This is the ring finger's inner segment in a prosthetic hand, between knuckle and middle joint.

Datum: knuckle axis; x toward the back of the hand, z toward the fingertip, y across.

- Knuckle: 3 mm pin through a fixed lug 5 mm wide, whose horn reaches 9.1 mm from the axis.
- Two links, at y = ±3.1 to ±4.1, pull a 2.5 mm pin, 16 mm long, at x −6.6, z 5.4 with up to 440 N.
- Two return springs, 9 mm across, sit beside the lug out to y = ±6.7; their bores shrink to 7.4 mm. Each opens the finger through a leg of 0.6 mm wire, 7 mm long, that leaves the coil on the back side and leans 15° toward the palm.
- Middle joint: 2.5 mm pin at z 31, through a tongue 9 mm wide of 4.7 mm radius.
- A bar 1.5 mm thick runs from horn to tongue in the middle plane. Its 2 mm pin in the tongue, 5 mm from the middle joint's axis, goes in from +y through this part.
- Pins must stay fixed in this part, but be removable.
- Swing: −4 to 86°.
- Outside: at most 20 mm wide and 23 mm deep.
- 200 a year.

Nearly everything happens inside this part, so it is a shell round moving pieces. Printing in PA12 powder forms the pockets without cores or tools.

At the knuckle a slot 8.7 mm wide clears the links by 0.25 mm a side. Round pockets, 9.6 mm in diameter, widen this slot to 13.6 mm and hold the springs on 6.9 mm bosses, which leaves room when the coils wind down to 7.4 mm. A 2 mm slot lets the bar pass, and a 9.4 mm fork takes the tongue.

The three pin holes are reamed 0.02 mm under size in a jig, so the pins grip and can still be driven out.

The outside is 17 mm wide, with a cushion on the palm side. That leaves the drive pin about 3.6 mm of nylon in each cheek. At 440 N it presses with 440 / (2 × 3.6 × 2.5) ≈ 24 MPa. This is the most heavily pressed nylon in the part and needs a load test.

CAD program (CadQuery, mm):

```python
"""Ring first segment."""

import math
import cadquery as cq

TIGHT = -0.02
LINK_PIN = 2.5
MAIN_PIN = 3
GAP = 0.25  # beside printed faces that move
KNUCKLE_R, CHEEK_R, TONGUE_R, TONGUE_HALF = 7.4, 6, 4.7, 4.5
CRANK = -6.6 + 5.4j  # drive pin, pressed through the first segment so that it can be driven out
ANCHOR = -2.6 + 6.5j  # the coupling bar's fixed pin
BAR_PIN = -4.1 + 2.9j  # bar pin on the outer segment
LINK_T = 1
LINK_Y = 3.1
BAR_T = 1.5
EYE_R = 2.1
LINK_ROOM = LINK_Y + LINK_T + GAP
CUSHION_X, CREASE = -9, 0.5  # crease round the first segment's oval cushion
SPRING_WIRE = 0.6
SPRING_R = 4.2
SPRING_LEG = 7
SPRING_LEAN = 15
SPRING_BOSS_D = 6.9
SPRING_ROOM = 6.8
LUG_W = 5


def turned(point, degrees):
    angle = math.radians(degrees)
    return point * complex(math.cos(angle), math.sin(angle))


def flat(point):
    return point.real, point.imag


def outline(half, *corners):
    """A side view, half thick each way, drawn anticlockwise round corners (x, z) and rounds (x, z, r)."""
    rounds = [(complex(*c[:2]), c[2] if len(c) > 2 else 0) for c in corners]
    lines = []
    for (a, ra), (b, rb) in zip(rounds, rounds[1:] + rounds[:1]):
        lean = math.degrees(math.acos((ra - rb) / abs(b - a)))
        out = turned((b - a) / abs(b - a), -lean)
        lines.append((a + ra * out, b + rb * out))
    view = cq.Workplane("XZ", origin=(0, half, 0)).moveTo(*flat(lines[0][0]))
    for (_, b), (c, _) in zip(lines, lines[1:] + lines[:1]):
        view = view.lineTo(*flat(b))
        if abs(c - b) > 1e-6:
            view = view.tangentArcPoint(flat(c), relative=False)
    return view.close().extrude(2 * half)


def disc(half, r, centre=0j):
    """A disc seen from the side, half thick each way."""
    return cq.Workplane("XZ", origin=(0, half, 0)).moveTo(*flat(centre)).circle(r).extrude(2 * half)


def blend(rows, t):
    """The row at t, on curves that pass through all rows and never overshoot them."""
    k = min(int(t), len(rows) - 2)
    t, out = t - k, []
    for column in zip(*rows):
        steps = [b - a for a, b in zip(column, column[1:])]
        slopes = [steps[0], *(2 * p * q / (p + q) if p * q > 0 else 0 for p, q in zip(steps, steps[1:])), steps[-1]]
        out.append(column[k] + t * t * (3 - 2 * t) * steps[k] + t * (1 - t) * ((1 - t) * slopes[k] - t * slopes[k + 1]))
    return out


def oval(z, x0, x1, half, n0, n1, mid):
    """A section across z. Fullness 2 is an ellipse, 6 nearly square."""
    edges = []
    for deep, n in ((x0 - mid, n0), (x1 - mid, n1)):
        rays = [turned(1, 15 * k) for k in range(13)]
        rim = [p / (abs(p.real) ** n + abs(p.imag) ** n) ** (1 / n) for p in rays]
        points = [cq.Vector(mid + deep * p.imag, half * p.real, z) for p in rim]
        tangents = [cq.Vector(s * deep * math.pi / 12, 0, 0) for s in (1, -1)]
        edges.append(cq.Edge.makeSpline(points, tangents=tangents, parameters=list(range(13)), scale=False))
    return cq.Wire.assembleEdges(edges)


def skin(rows, wall=0):
    """A smooth solid through rows; with a wall, what lies that far inside it."""
    sections = []
    for k in range(2 * len(rows) - 1):
        row, a, b = (blend(rows, min(max(k / 2 + d, 0), len(rows) - 1)) for d in (0, -0.5, 0.5))
        for i, inward in ((1, 1), (2, -1), (3, -1)):
            row[i] += inward * wall * math.hypot(1, (b[i] - a[i]) / (b[0] - a[0]))
        sections.append(oval(*row))
    return cq.Workplane(obj=cq.Solid.makeLoft(sections))


def first_rows(length):
    rows = ((-8, -8.5, 7.6, 7.8), (0, -9, 7.6, 8.4), (5, -11.3, 7.2, 8.5), (10, -13, 6.7, 8.5),
            (length - 12, -13, 6.2, 8.3), (length - 3, -10.5, 6.3, 8), (length + 7, -8, 6.4, 7.5))
    return tuple((*row, 3.7 if 0 <= row[0] <= 5 else 2.9, 3.5, -1.8) for row in rows)


length, leg_x, pocket = 31, SPRING_R + SPRING_WIRE / 2, SPRING_R + SPRING_WIRE
rows = first_rows(length)

crease = outline(
    10, (CUSHION_X - CREASE, 6), (CUSHION_X, 6), (CUSHION_X, length - 4), (CUSHION_X - CREASE, length - 4)
).cut(skin(rows, CREASE))

side = outline(
    10, (0, 0, KNUCKLE_R), (9, 4), (9, length), (-4, length), (-16, length - 5), (-16, 11), (-10.5, 4.5), (-8, 1.7)
).union(disc(10, CHEEK_R, length * 1j))
part = skin(rows).cut(crease).intersect(side)

# Room for the horn, the links and the return springs
leg = outline(
    SPRING_ROOM, (leg_x - 2, 0), (leg_x, 0), (leg_x, SPRING_LEG + 0.8), (leg_x - 2, SPRING_LEG + 0.8)
).rotate((0, 0, 0), (0, -1, 0), SPRING_LEAN)
part = (
    part.cut(disc(LUG_W / 2 + GAP, abs(ANCHOR) + EYE_R + 0.5))
    .cut(outline(LINK_ROOM, (-17, -9), (3.8, -9), (pocket, -1), (2.5, 4), (-1, 9, 2.4), (-17, 11)))
    .cut(disc(SPRING_ROOM, pocket).union(leg))
)

# bosses that carry the springs, with room for the coils to wind down
boss_y = LUG_W / 2 + 0.15
for y in (SPRING_ROOM, -boss_y):
    part = part.union(
        cq.Workplane("XZ", origin=(0, y, 0)).circle(SPRING_BOSS_D / 2).extrude(SPRING_ROOM - boss_y)
    )

# Way of the coupling bar, and the fork of the middle joint
part = part.cut(
    outline(BAR_T / 2 + GAP, (-8, 5), (9, 5), (4.4, 16), (2.5, length - 4), (-8, length - 4))
).cut(
    outline(TONGUE_HALF + 0.2, (-17, length - 9.8), (-2, length - 8.5), (0, length, TONGUE_R + GAP),
            (TONGUE_R + GAP, length + 0.5), (8, length + 0.5), (8, length + 8), (-17, length + 8))
)

# way in for the bar's pin
way_in = length * 1j + turned(BAR_PIN, 26)
part = part.cut(cq.Workplane("XZ").moveTo(*flat(way_in)).circle(1.5).extrude(-10))

part = part.cut(disc(10, (MAIN_PIN + TIGHT) / 2))
for pin in (CRANK, length * 1j):
    part = part.cut(disc(10, (LINK_PIN + TIGHT) / 2, pin))

result = part
```
